- Task: hold a lead screw's plastic nut against the underside of a slide's table, so that the turning screw moves the table.
- Datum: the table's underside, z 0, at the middle of four M6 screws; x along the travel.
- Screws: x ±21.75, y ±15, reaching down to z -9.7.
- Dowels: two 4 x 10 mm, half in the table, at x 12, y ±20.
- Lead screw: 12 mm across, axis at z -1.
- Nut, centred at x 0.75: 36 mm long, 16 across, with a middle flange 12 long, 28 wide and 17 high. It needs 0.08 mm of play along x, 0.2 mm downward and 0.5 mm sideways. The table holds its upper part.
- Room: rail floor at z -12, bearing housings at y ±27.5, end of the table at x -28.25.
- Thrust: 750 N either way, 3,000 N at a stall.
- Torque: the screw tries to turn the nut with up to 3.1 N m at a stall; the flat top and bottom of the nut's flange must hold it.
- One per slide, 600 a year.

Height decides this part: only 12 mm lies between table and rail. The holder is 11 mm thick and runs 1 mm above the rail. Under the nut that leaves a floor of 1.3 mm. It keeps the nut in and, with the table above, stops it from turning: at a stall the flange's flat, 22 mm wide, presses one edge on the floor with 3.1 N m / 22 mm = 140 N. A strip of floor 5 mm wide, fixed at both end walls 12 mm apart, bends under that at about 100 MPa, and 6061-T6 yields at 240 MPa. The thrust goes into the end walls of the flange's pocket.

That pocket is 12.08 mm long, for 0.08 mm of end play. It is 34 mm wide, so the cutter's 2.5 mm corner radii stay clear of the flange. The sleeves lie in a second pocket, 17 mm wide, which gives the 0.5 mm of sideways float. A 14 mm channel lets the screw through with 1 mm around it.

At 56 x 48 mm it fits between the housings. I mill it from 6061-T6 flat bar, strong enough for M6 threads cut straight into it. The dowels are pressed in here and slip into the table, lining up the two halves of the pocket. They sit off centre, so the holder fits one way only.

The model, in CadQuery:

```python
"""Nut holder. Top face at z = 0. The nut floats sideways; the walls of its flange's pocket take the thrust."""

import math
import cadquery as cq

AXIS_Z = 37.5
CARRIAGE_TOP = 49
LEAD_IN = 0.5
DRILL_POINT = 118
SCREW_D = 12
DOWEL_PRESS = 0.02
DOWEL_ROOM, REAM_STOCK = 1, 0.2
PLATE_T = 10
PLATE_LAND = 0.5
CARRIAGE_SCREW = 6
HOLDER_PITCH = 43.5
HOLDER_HOLE_Y = 15
HOLDER_L, HOLDER_W, HOLDER_T, HOLDER_R = 56, 48, 11, 3
HOLDER_CHANNEL = 14
HOLDER_DOWEL, HOLDER_DOWEL_L, HOLDER_DOWEL_AT = 4, 10, (12, 20)  # ISO 2338, off centre so that the holder fits one way only
NUT_L, NUT_SLEEVE_D = 3 * SCREW_D, 16  # eleven full turns, 540 mm2 of flank
NUT_FLANGE_L = 12
NUT_FLATS = 17
NUT_END_PLAY, NUT_FLOAT = 0.08, 0.2  # with the thread's backlash, the carriage stands within 0.1 of its place
POCKET_R = 2.5
POCKETS = [(NUT_FLANGE_L + NUT_END_PLAY, 34), (NUT_L + 6, NUT_SLEEVE_D + 1)]  # length and width, for the flange and for the sleeves
NUT_X = 0.75  # from the middle of the holder
HOLDER_TOP = CARRIAGE_TOP - PLATE_T - PLATE_LAND
HOLDER_HOLES = [(a * HOLDER_PITCH / 2, b * HOLDER_HOLE_Y) for a, b in ((1, 1), (-1, 1), (-1, -1), (1, -1))]
HOLDER_DOWELS = [(HOLDER_DOWEL_AT[0], side * HOLDER_DOWEL_AT[1]) for side in (1, -1)]


def tan(degrees):
    return math.tan(math.radians(degrees))


def point_length(d):
    """Length of a twist drill's point."""
    return d / 2 / tan(DRILL_POINT / 2)


def bore(*steps, mouth=0, point=False):
    """The room of a stepped hole going down from z = 0: steps of (diameter, depth), a chamfered mouth, a drill's point."""
    outline, top = [(0, 0)], 0
    for d, depth in steps:
        outline += [(d / 2 + mouth, 0), (d / 2, -mouth)] if mouth and not top else [(d / 2, -top)]
        outline.append((d / 2, -depth))
        top = depth
    outline.append((0, -top - point * point_length(steps[-1][0])))
    return cq.Workplane("XZ").polyline(outline).close().revolve(360, (0, 0, 0), (0, 1, 0))


def dowel_hole(d, length):
    """Reamed for half a dowel, over a slightly deeper drilled hole."""
    reamed = length / 2 + DOWEL_ROOM
    return bore((d, reamed), (round(d) - REAM_STOCK, reamed + DOWEL_ROOM), mouth=LEAD_IN, point=True)


axis = AXIS_Z - HOLDER_TOP
holder = cq.Workplane("XY").rect(HOLDER_L, HOLDER_W).extrude(-HOLDER_T).edges("|Z").fillet(HOLDER_R)
holder = holder.cut(cq.Workplane("XY").rect(HOLDER_L, HOLDER_CHANNEL).extrude(axis - HOLDER_CHANNEL / 2))
for size in POCKETS:
    pocket = (
        cq.Workplane("XY")
        .center(NUT_X, 0)
        .rect(*size)
        .extrude(axis - NUT_FLATS / 2 - NUT_FLOAT)
        .edges("|Z")
        .fillet(POCKET_R)
    )
    holder = holder.cut(pocket)
holder = holder.cut(cq.Workplane("XY").pushPoints(HOLDER_HOLES).circle(CARRIAGE_SCREW / 2).extrude(-HOLDER_T))
for x, y in HOLDER_DOWELS:
    holder = holder.cut(dowel_hole(HOLDER_DOWEL - DOWEL_PRESS, HOLDER_DOWEL_L).translate((x, y, 0)))

result = holder
```
